This part passes the turntable motor's torque to an oven's loose glass tray, which the user lifts out and drops back without looking. The datum is the shaft's axis at the floor's upper face. The 7 mm shaft, 5.5 over its flat, ends at +10.7 and comes through an 8.2 mm hole in a boss whose top is at +5.5. The tray's underside is at +13 and its weight belongs on rollers, not here. Three conical lugs hang from it at radius 13.5, 120 degrees apart and 5.5 deep, with a radius of 6 at the root and 0.8 at the tip. The motor gives up to 0.3 N m at 5 rpm. Microwaves, grill heat, grease and hot spills reach the part. There is one per oven, so 200,000 a year.

Metal would disturb the field, and most plastics would soften under the grill, so it is moulded in PPS-GF40.

The body is a cone, 12.7 mm in radius at the foot and 7.4 at the top, which matches the lugs' inner flanks and centres the tray. Six ridges, 4.2 mm wide at the foot and 1.2 at the top, stand between the lugs' places. A lug that lands on one slides off to either side, so the tray finds its seat in any position. At full torque the lugs share 300 / 13.5 = 22 N.

The top is at +12.5, leaving 0.5 mm under the tray, so the rollers keep the weight. The flatted bore is blind: the part rests on the shaft's end and roofs the floor's hole, 0.7 mm above the boss. A ring-shaped hollow underneath thins the walls.

The model, in CadQuery:

```python
"""Coupler. A cone that centres the tray's lugs and roofs the floor's hole, with six ridges that the lugs slide off."""

import cadquery as cq

FLOOR = 42
TRACK_DEPTH = 5
ROLLER_D = 18
BOSS = 5.5
LUG_R, LUG, TRAY_Z = 13.5, (6, 0.8, 5.5), FLOOR - TRACK_DEPTH + ROLLER_D  # the tray's conical lugs: root and tip radius, depth
MOTOR_SHAFT = (7, 5.5)
SHAFT_UP = BOSS + 5.2


def turned(*corners):
    """A section of corners (r, z), revolved about z."""
    return cq.Workplane("XZ").polyline(corners).close().revolve(360, (0, 0), (0, 1))


def flatted(shaft, z0, z1, play=0):
    """A shaft (diameter, size over the flat), with its flat toward -y."""
    d, over = shaft[0] + play, shaft[1] + play
    flat = cq.Workplane("XY", origin=(0, -d / 2 - over, z0)).box(2 * d, d, z1 - z0, centered=(True, False, False))
    return cq.Workplane("XY", origin=(0, 0, z0)).circle(d / 2).extrude(z1 - z0).cut(flat)


COUPLER_ZS = (BOSS + 0.7, TRAY_Z - FLOOR - 0.5)
LOBE_R = 21

(low, top), brow = COUPLER_ZS, LUG_R - LUG[0] - 0.1
coupler = turned((0, low), (LUG_R - LUG[1], low), (LUG_R - LUG[1] - 0.1, low + 0.8), (brow, top), (0, top))
ridge = (
    cq.Workplane("XZ")
    .polyline([(-2.1, low), (2.1, low), (0.6, top), (-0.6, top)])
    .close()
    .extrude(LOBE_R)
    .edges("|Y and >Z")
    .fillet(0.5)
)
lobe = ridge.intersect(turned((0, low), (LOBE_R, low), (LOBE_R, low + 1.6), (LOBE_R - 3, top), (0, top)))
for i in range(6):
    coupler = coupler.union(lobe.rotate((0, 0, 0), (0, 0, 1), 60 * i))

result = (
    coupler
    .cut(turned((5.6, low), (9.6, low), (9.5, low + 0.6), (5.7, low + 3.6)))
    .cut(flatted(MOTOR_SHAFT, 0, SHAFT_UP, 0.2))
)
```
